Inside a toy's gearbox, this gear passes the drive to a steel shaft that leaves through a hollow arm pivot. Measured along the shaft from the toy's middle plane, the shaft's 5.5 mm head ends at z = 21.3 mm; from there outward the shaft is 3.5 mm square, 4.5 mm over its rounded corners. The driving gear has 32 teeth of module 0.75 between z = 21.3 and 24.3, 24 mm away, and the speed must stay the same. The pivot begins at z = 25.1 and has a 7.2 mm bore up to z = 29.5, which is the only support for this end of the shaft. Stall torque is 0.09 N m, at up to 350 rpm, in grease. At four to a toy, that makes 400,000 a year.

Equal speed on 24 mm centres means 32 teeth of module 0.75 again. The shaft's end needs a bearing in the pivot, so I give the gear a hub that is the journal itself: 7 mm across, 4 mm long, ending at z = 28.3. It sits 3.2 mm deep in the 7.2 mm bore. Acetal in grease runs well there and makes a separate bush needless.

The bore is a 3.42 mm square, pressed on to the 3.5 mm shaft until the gear meets the head. The press fit holds it endwise and the flats carry the torque. At the square's corners about 1.2 mm of hub remains.

At stall the tooth force is 0.09 / 0.012 = 7.5 N. With 3 mm of face and a form factor of 0.37 that gives 7.5 / (3 × 0.75 × 0.37) = 9 MPa, so the teeth need no more width. A recess in each face thins the web to 1.5 mm, so rim and hub cool evenly in the mould and the gear stays round.

CAD program (CadQuery, mm):

```python
"""Hip gear."""

import math
import cadquery as cq

PRESS = 0.08  # interference on the diameter or across flats
LAYERS = [(14.5, 17.1), (17.9, 20.5), (21.3, 24.3), (25.1, 29)]
COARSE = 0.75
IDLER = 32
THINNING = 0.15
SHAFT_AF = 3.5
SHAFT_CORNERS = 4.5
HUB_D = 7


def step(at, length, angle):
    return (at[0] + length * math.cos(math.radians(angle)), at[1] + length * math.sin(math.radians(angle)))


IDLER_PITCH = COARSE * IDLER


def turned(profile):
    """A profile of (radius, z) points, turned about z."""
    return cq.Workplane("XZ").polyline(profile).close().revolve(360, (0, 0), (0, 1))


def teeth(count, module, z0):
    """Outline of involute teeth of 20 degrees, one on +x."""
    pitch, angle = module * count / 2, math.radians(20)
    base, root, tip = pitch * math.cos(angle), pitch - module * 1.25, pitch + module
    thick = math.pi / 2 - THINNING * 0.8

    def involute(a):
        return math.tan(a) - a

    def spot(k, r, side):
        half = thick / count + involute(angle) - involute(math.acos(min(base / r, 1)))
        return step((0, 0), r, k * 360 / count + side * math.degrees(half))

    middle = (root + tip) / 2
    outline = cq.Workplane("XY", origin=(0, 0, z0)).moveTo(*spot(0, root, -1))
    for k in range(count):
        if k > 0:
            outline = outline.lineTo(*spot(k, root, -1))
        outline = (
            outline.threePointArc(spot(k, middle, -1), spot(k, tip, -1))
            .lineTo(*spot(k, tip, 1))
            .threePointArc(spot(k, middle, 1), spot(k, root, 1))
        )
    return outline.close()


def web_recesses(rim, hub, z0, z1, web=1.5):
    """The two ring recesses that leave a gear a web of even thickness."""
    deep = (z1 - z0 - web) / 2
    return [
        turned([(hub, z), (rim, z), (rim - 0.2, z + way * deep), (hub + 0.2, z + way * deep)])
        for z, way in ((z0, 1), (z1, -1))
    ]


def square_bore(fit, z0, z1):
    """Keys a piece to a wheel's shaft, which enters at z0; fit is the clearance across the flats."""
    flats, r = SHAFT_AF + fit, (SHAFT_CORNERS + 0.5) / 2
    bore = (
        cq.Workplane("XY", origin=(0, 0, z0))
        .rect(flats, flats)
        .extrude(z1 - z0)
        .edges("|Z")
        .fillet(0.3)
    )
    lead_in = turned([(0, z0), (r, z0), (r - 0.9, z0 + 0.9), (0, z0 + 0.9)])
    return [bore, lead_in]


def journal(z0, z1, d=HUB_D):
    """A hub that runs in a bore, from z0 to its chamfered end at z1."""
    return (
        cq.Workplane("XY", origin=(0, 0, z0))
        .circle(d / 2)
        .extrude(z1 - z0)
        .faces(">Z")
        .edges()
        .chamfer(0.35)
    )


z0, z1 = LAYERS[2]
gear = teeth(IDLER, COARSE, z0).extrude(z1 - z0)
for recess in web_recesses(IDLER_PITCH / 2 - 2.4, HUB_D / 2 + 0.5, z0, z1):
    gear = gear.cut(recess)
gear = gear.union(journal(z1, z1 + 4))
for tool in square_bore(-PRESS, z0, z1 + 4):
    gear = gear.cut(tool)

result = gear
```
